A flooded bay, 160 mm long, lies between a pressure tube and the bow of an underwater vehicle. Design the starboard half of its skin; hull radius 125 mm. Distances run forward from the tube's end.

- At the tube: a cap with a flange of radius 123, 6 long, and a ring of radius 116.5 up to 50 mm. Three clamp plates (34 wide, 31° long, 4 thick) sit at 32 mm, level and 53° above and below, each with two M4 screws 9° either side of its middle. They must end flush.
- On the top centre line: a tow eye, 15 wide, up to 52 mm, which takes an 8 mm shackle.
- At the far end: a spigot of radius 120.7 from 140 to 160 mm, with M4 inserts at 150 mm, 60° above and below level.
- At 92 mm, on the centre plane: a 60 mm modem looks up, and a 62 mm weight must fall out below. The weight's guide, a tube 69.6 mm outside, ends at radius 120.7.

It comes off on deck, sideways, for trimming. Quantity: 20 a year.

The cover must lift off sideways while modem, weight and eye stay put, so every opening on the centre plane is cut in half by the seam. The seam itself is 0.5 mm wide between the two halves.

One vertical bore of 66 mm serves both modem and weight. It leaves the falling weight 2 mm all round, and floods and drains the bay, though slowly below: there the weight's guide overlaps the bore's rim and ends only 0.3 mm from the cover's inside.

It is printed in PA12 powder, built along the hull's axis and painted; a curved shell with steps inside needs no mould that way. The general wall is 4 mm. At the tube it is 8.5 mm thick, from the cap's ring to the skin, because the plates' pockets take 4 mm of it. The pockets are as deep as the plates are thick, so that the plates end flush; in pockets of 4.5 mm they would end 0.5 mm under the skin. A step clears the cap's flange by 0.3.

The slot for the eye is 16 mm wide over both halves, with a scoop beside it for the shackle. Two countersunk M4 screws hold the far end.

CAD program (build123d, mm):

```python
"""Bow cover. x runs forward from the vehicle's tail, with the tube's end at 1300; y (to port) and z (up) count from the hull's axis.

PLATE_Z, EYE_FROM and EYE_TO count from the tube's end, negative forward.
"""

from build123d import *

HULL_R = 125
LENGTH = 1800
TAIL_LINE = [(0, 22), (80, 54), (170, 85.5), (250, 110.5), (300, 122), (343, HULL_R)]  # x, radius
AFT_BAY_X = TAIL_LINE[-1][0]
TUBE_X = 600
TUBE_L = 700
BOW_BAY_X, BOW_X, DOME_X = TUBE_X + TUBE_L, 1460, 1600
SKIN = 4
PLAY = 0.3  # round printed pieces
SEAM = 0.5
SPIGOT_L = 20
SKIN_SCREW_ANGLES = (60, 120, 240, 300)
CAP_FLANGE_R, CAP_FLANGE_T = 123, 6
CAP_RING_L, CAP_RING_R, CAP_RING_BORE_R = 50, 116.5, 106
PLATE_Z = -32
PLATE_W = 34
PLATE_R = 121  # floor of the pockets: the 4 mm plates end flush with the skin
PLATE_ARC = 31
PLATE_ANGLES, PLATE_SCREW_ANGLE = (-53, 0, 53, 127, 180, 233), 9
EYE_FROM = -52
EYE_TO = -6.5
EYE_W = 15
SCOOP_L, SCOOP_W, SCOOP_FLOOR = 28, 48, CAP_RING_R + 1  # the covers leave room for an 8 mm shackle in each eye
WELL_X, WELL_D = 1392, 66  # the modem looks up, and the weight drops, through wells in the bow bay
CLEAR = {2.5: 2.9, 3: 3.4, 4: 4.5, 5: 5.5, 6: 6.6}
SUNK_HEAD, SUNK = 2.24, 0.2  # a countersunk head in diameters, and how far it lies under the skin
CUT = Mode.SUBTRACT
UPRIGHT = (Align.CENTER, Align.CENTER, Align.MIN)


def outline(points, plane=Plane.XZ, corner=0):
    with BuildSketch(plane) as sketch:
        Polygon(*points, align=None)
        if corner:
            fillet(sketch.vertices(), corner)
    return sketch.sketch


def rod(d, z0, z1, mode=Mode.ADD):
    with Locations((0, 0, z0)):
        Cylinder(d / 2, z1 - z0, align=UPRIGHT, mode=mode)


def block(xs, ys, zs, mode=Mode.ADD):
    with Locations((xs[0], ys[0], zs[0])):
        Box(xs[1] - xs[0], ys[1] - ys[0], zs[1] - zs[0], align=Align.MIN, mode=mode)


def about(size, middle=0):
    return middle - size / 2, middle + size / 2


def sunk_d(d):
    return SUNK_HEAD * d + 2 * SUNK


def countersunk(d, depth):
    rod(CLEAR[d], -depth, 0, CUT)
    rod(sunk_d(d), 0, 1, CUT)
    with Locations(Rot(180, 0, 0)):
        Cone(sunk_d(d) / 2, 0, sunk_d(d) / 2, align=UPRIGHT, mode=CUT)


def station(x, way=1):
    """Across the hull at x: y up, z forward (way 1) or aft (way -1)."""
    return Location(Plane((x, 0, 0), x_dir=(0, way, 0), z_dir=(way, 0, 0)))


def radial(angle, r, z=0):
    """On a station's rim, z outward."""
    return Rot(0, 0, angle) * Pos(r, 0, z) * Rot(0, 90, 0)


def each(places, *inner):
    return [place * one for place in places for one in inner]


AFT_CAP, BOW_CAP = CAPS = [station(TUBE_X), station(BOW_BAY_X, -1)]
SKIN_HOLES = [radial(angle, HULL_R) for angle in SKIN_SCREW_ANGLES]
SKIN_RINGS = [station(AFT_BAY_X + SPIGOT_L / 2), station(BOW_X - SPIGOT_L / 2), station(DOME_X + SPIGOT_L / 2)]
PLATE_HOLE_ANGLES = [angle + side * PLATE_SCREW_ANGLE for angle in PLATE_ANGLES for side in (-1, 1)]


def bay_cover(cap, ring, length, side):
    """The port (side 1) or starboard (side -1) half of a flooded bay's skin, from the tube's end."""
    inner, seat, lip = HULL_R - SKIN, CAP_RING_R, CAP_FLANGE_R + PLAY
    with BuildPart() as recess:
        revolve(outline([(PLATE_R, -PLATE_W / 2 - PLAY), (HULL_R + 1, -PLATE_W / 2 - PLAY), (HULL_R + 1, PLATE_W / 2 + PLAY), (PLATE_R, PLATE_W / 2 + PLAY)],
                        Plane.XZ.rotated((0, 0, -PLATE_ARC / 2 - 0.2))), Axis.Z, PLATE_ARC + 0.4)
    with BuildPart() as sleeve:
        revolve(outline([(HULL_R, -SEAM), (lip, -SEAM), (lip, -CAP_FLANGE_T - PLAY), (seat, -CAP_FLANGE_T - PLAY), (seat, -CAP_RING_L - 5),
                         (inner, -CAP_RING_L - 5), (inner, SEAM - length), (HULL_R, SEAM - length)], Plane.YZ), Axis.Z)
        with Locations(*[Rot(0, 0, angle) * Pos(0, 0, PLATE_Z) for angle in PLATE_ANGLES]):
            add(recess.part, mode=CUT)
        with Locations(*[radial(angle, HULL_R, PLATE_Z) for angle in PLATE_HOLE_ANGLES]):
            rod(CLEAR[4], -12, 0, CUT)
        block(about(EYE_W + 1), about(3 * HULL_R), (EYE_FROM - 0.5, 0), CUT)  # round the tow eye; a drain below
        for width, floor in ((SCOOP_W, CAP_RING_BORE_R), (2 * HULL_R, SCOOP_FLOOR)):
            with BuildSketch(Plane(radial(90, floor, (EYE_FROM + EYE_TO) / 2))) as scoop:
                RectangleRounded(SCOOP_L, width, 5)
            extrude(scoop.sketch, HULL_R - floor + 1, mode=CUT)
    with Locations(cap):
        add(sleeve.part)
    with Locations(*each([ring], *SKIN_HOLES)):
        countersunk(4, 6)
    block((0, LENGTH), sorted((-side * 2 * HULL_R, side * SEAM / 2)), about(3 * HULL_R), CUT)


def bow_cover(side):
    bay_cover(BOW_CAP, SKIN_RINGS[1], BOW_X - BOW_BAY_X, side)
    with Locations((WELL_X, 0, 0)):
        Cylinder(WELL_D / 2, 3 * HULL_R, mode=CUT)


with BuildPart() as cover:
    bow_cover(-1)

result = cover.part
```
